We need the housing of an air-driven rotary table, 5,000 a year. Datum: mounting face, table axis; x lengthwise.

- Two pistons run along x in 21 mm cylinders at y ±16.5, z 18, at up to 10 bar. Covers close both ends at x ±50.5, each on four M5 screws.
- Air also passes end to end at y ±24.5, z 32, through 3 mm openings.
- Between the pistons turns a pinion, 19.2 mm across, with a 28 mm collar from z 34. It enters from above. Bearings: 24 x 5 from z 3, 37 x 7 from z 35.5, loaded with up to 660 N each.
- A retainer above z 40.2 takes four M4 screws on a 52 mm circle.
- Machine: M8 from above or M10 from below at x ±42; 22 H9 centring; 4 H9 pin at x 28. Four M6 on top, 84 x 37.
- Round 4 mm switches slide in along both sides.

Width up to 90 mm.

Four switch grooves run the full length, so I extrude the section in 6063-T6 and saw it to 102 mm. Both ends are then milled, down to 101 mm, because the covers seal against them at up to 10 bar and a sawn face is too rough for that. At 5,000 a year the profile die costs less than milling undercut grooves. The section is 70 x 40 mm, with shallow flutes in its sides and a shallow channel on top, and otherwise solid; the cylinders are bored afterwards, because they need a finer size than a profile holds. A 12 mm web remains between them.

The shaft room is machined on one axis. A 24.6 mm gear room lets the lower bearing drop to its seat, where the 22 mm centring bore leaves a 1 mm shoulder. The upper ring sits 4.5 mm deep and stands proud, so the retainer can clamp it.

An 8.5 mm hole at each fixing point passes M8 and is the tap drill for M10. The M10 thread ends 15 mm up, with 1.4 mm of wall to the cylinder: hoop stress there is about 1 x 10.5 / 1.4 = 7.5 MPa at 10 bar. The body is anodised, with seats and threads masked.

The model, in CadQuery:

```python
"""Body."""

from math import cos, radians, sin, tan
import cadquery as cq

M4 = (4, 0.7, 3.3)
M5 = (5, 0.8, 4.2)
M6 = (6, 1, 5)
M10 = (10, 1.5, 8.5)
EDGE = 0.3
PIN_PRESS = 0.02
REAM_STOCK, REAM_RUN_OUT = 0.2, 0.6
LENGTH, WIDTH, HEIGHT = 127, 70, 40
COVER_T = 13
BODY_END = LENGTH / 2 - COVER_T
BODY_CORNER_R = 0.4
TOP_CHANNEL_W, TOP_CHANNEL_DEPTH = 23, 0.5
FLUTE_ZS, FLUTE_W, FLUTE_DEPTH, FLUTE_R = (18, 33), 7.4, 2.5, 1.2
SWITCH_ZS, SWITCH_Y, SWITCH_D, SWITCH_MOUTH = (10.5, 25.5), 32.8, 4.2, 3.4  # C-slots for round 4 mm cylinder switches
MOUNT_X, MOUNT_SINK_D, MOUNT_SINK_DEPTH = 42, 14, 9  # for ISO 4762 M8
MOUNT_THREAD_DEPTH = 15  # M10 from below
TOP_HOLE_Y, TOP_HOLE_DEPTH = 18.5, 8
CENTRING_D, CENTRING_DEPTH = 22, 3  # 22 H9 in the underside
LOCATOR_D, LOCATOR_DEPTH, LOCATOR_SLOT_L = 4, 4.5, 6  # 4 H9 for the user's ISO 2338 pins
BASE_PIN_X = 28  # a hole on one side of the axis and a slot on the other
MOUNT_HOLES = [(side * MOUNT_X, 0) for side in (-1, 1)]
TOP_HOLES = [(x, side * TOP_HOLE_Y) for x, _ in MOUNT_HOLES for side in (-1, 1)]
BORE_D, BORE_Y, BORE_Z = 21, 16.5, 18
BORE_LEAD, BORE_LEAD_ANGLE = 0.4, 60  # eases the seals in
PORT_Y = 24.5
PORT_Z = 32
GALLERY_D = 3  # runs through the body in line with each port
BORES = [(side * BORE_Y, BORE_Z) for side in (-1, 1)]
PORTS = [(side * PORT_Y, PORT_Z) for side in (-1, 1)]
UPPER_BEARING = (25, 37, 7)
UPPER_Z = 35.5
LOWER_BEARING = (15, 24, 5)
LOWER_Z = CENTRING_DEPTH
LOWER_TOP = LOWER_Z + LOWER_BEARING[2]
SEAT_PRESS = 0.012
LOWER_SEAT_D = LOWER_BEARING[1] - SEAT_PRESS  # M6
GEAR_ROOM_D, COLLAR_ROOM_D, COLLAR_ROOM_Z = 24.6, 33, 33
RETAINER_PCD = 52
RETAINER_THREAD_DEPTH = 7.2
COVER_LIFT = 0.3  # the covers and their screws' heads stay above the body's mounting face
TOP_SCREWS = [(side * 12, 34.5) for side in (-1, 1)]
FOOT_SCREWS = [(side * 26.6, COVER_LIFT + 4.3) for side in (-1, 1)]
COVER_SCREWS = TOP_SCREWS + FOOT_SCREWS
COVER_THREAD_DEPTH = 10
COVER_PINS = [(side * 10.5, 3.2) for side in (-1, 1)]
COVER_PIN_D = 3
COVER_PIN_DEPTH = 4.5


def polar(radius, angle):
    return radius * cos(radians(angle)), radius * sin(radians(angle))


def hole_circle(diameter, count, start=0):
    return [polar(diameter / 2, start + k * 360 / count) for k in range(count)]


RETAINER_SCREWS = hole_circle(RETAINER_PCD, 4, 45)
PORT_END, FAR_END = (cq.Plane((side * BODY_END, 0, 0), (0, side, 0), (side, 0, 0)) for side in (-1, 1))
UNDERSIDE = cq.Plane((0, 0, 0), (1, 0, 0), (0, 0, -1))


def level(z):
    return cq.Plane((0, 0, z), (1, 0, 0), (0, 0, 1))


def spots(part, plane, points):
    """Places on a face of the part."""
    return part.copyWorkplane(cq.Workplane(plane)).pushPoints(points)


def drill_depth(thread, depth):
    """The tap drill's full diameter goes this deep for a blind thread."""
    return depth + 1.6 * thread[1]


def chamfered_hole(part, plane, points, diameter, depth):
    return spots(part, plane, points).cskHole(diameter, diameter + 2 * EDGE, 90, depth)


def tapped_hole(part, plane, points, thread, depth):
    part = chamfered_hole(part, plane, points, thread[0], depth)
    return spots(part, plane, points).hole(thread[2], drill_depth(thread, depth))


def reamed_hole(part, plane, points, diameter, depth):
    part = chamfered_hole(part, plane, points, diameter, depth)
    return spots(part, plane, points).hole(round(diameter - REAM_STOCK, 1), depth + REAM_RUN_OUT)


def extrusion():
    """The extrusion, cut to length."""
    length = 2 * BODY_END
    top, floor = (TOP_CHANNEL_W + TOP_CHANNEL_DEPTH) / 2, (TOP_CHANNEL_W - TOP_CHANNEL_DEPTH) / 2
    return (
        cq.Workplane("YZ", origin=(-BODY_END, 0, 0))
        .moveTo(0, HEIGHT / 2).rect(WIDTH, HEIGHT).extrude(length)
        .pushPoints([(side * WIDTH / 2, z) for side in (-1, 1) for z in FLUTE_ZS])
        .rect(2 * FLUTE_DEPTH, FLUTE_W).cutBlind(length)
        .edges("|X").edges("not(<Y or >Y)").fillet(FLUTE_R)
        .pushPoints([(side * WIDTH / 2, z) for side in (-1, 1) for z in SWITCH_ZS])
        .rect(WIDTH - 2 * SWITCH_Y, SWITCH_MOUTH).cutBlind(length)
        .pushPoints([(side * SWITCH_Y, z) for side in (-1, 1) for z in SWITCH_ZS])
        .circle(SWITCH_D / 2).cutBlind(length)
        .edges("|X").edges("<Y or >Y").fillet(BODY_CORNER_R)
        .polyline([(-top, HEIGHT), (top, HEIGHT), (floor, HEIGHT - TOP_CHANNEL_DEPTH), (-floor, HEIGHT - TOP_CHANNEL_DEPTH)])
        .close().cutBlind(length)
    )


upper_edge = TOP_CHANNEL_DEPTH + EDGE
shaft_room = [
    (0, 0), (CENTRING_D + 2 * EDGE, 0), (CENTRING_D, EDGE), (CENTRING_D, LOWER_Z), (LOWER_SEAT_D, LOWER_Z),
    (LOWER_SEAT_D, LOWER_TOP), (GEAR_ROOM_D, LOWER_TOP + EDGE), (GEAR_ROOM_D, COLLAR_ROOM_Z),
    (COLLAR_ROOM_D, COLLAR_ROOM_Z), (COLLAR_ROOM_D, UPPER_Z), (UPPER_BEARING[1], UPPER_Z),
    (UPPER_BEARING[1], HEIGHT - upper_edge), (UPPER_BEARING[1] + 2 * upper_edge, HEIGHT), (0, HEIGHT)]
bore_lead = cq.Solid.makeCone(
    BORE_D / 2 + BORE_LEAD, BORE_D / 2 - BORE_LEAD, 2 * BORE_LEAD / tan(radians(BORE_LEAD_ANGLE / 2)),
    cq.Vector(0, 0, 0), cq.Vector(0, 0, -1))

body = extrusion()
body = spots(body, FAR_END, PORTS).hole(GALLERY_D)
body = spots(body, FAR_END, BORES).hole(BORE_D)
for end in (PORT_END, FAR_END):
    body = spots(body, end, BORES).cutEach(lambda loc: bore_lead.moved(loc), True)
    body = tapped_hole(body, end, COVER_SCREWS, M5, COVER_THREAD_DEPTH)
    body = reamed_hole(body, end, COVER_PINS, COVER_PIN_D - PIN_PRESS, COVER_PIN_DEPTH)
body = body.cut(
    cq.Workplane("XZ").polyline([(d / 2, z) for d, z in shaft_room]).close().revolve(360, (0, 0, 0), (0, 1, 0)))
body = tapped_hole(body, level(HEIGHT), RETAINER_SCREWS, M4, RETAINER_THREAD_DEPTH)
body = tapped_hole(body, level(HEIGHT), TOP_HOLES, M6, TOP_HOLE_DEPTH)
channel_floor = level(HEIGHT - TOP_CHANNEL_DEPTH)
body = chamfered_hole(body, channel_floor, MOUNT_HOLES, MOUNT_SINK_D, MOUNT_SINK_DEPTH - TOP_CHANNEL_DEPTH)
body = spots(body, channel_floor, MOUNT_HOLES).hole(M10[2], HEIGHT)
body = chamfered_hole(body, UNDERSIDE, MOUNT_HOLES, M10[0], MOUNT_THREAD_DEPTH)
body = reamed_hole(body, UNDERSIDE, [(BASE_PIN_X, 0)], LOCATOR_D, LOCATOR_DEPTH)
body = spots(body, UNDERSIDE, [(-BASE_PIN_X, 0)]).slot2D(LOCATOR_SLOT_L, LOCATOR_D).cutBlind(-LOCATOR_DEPTH)

result = body
```
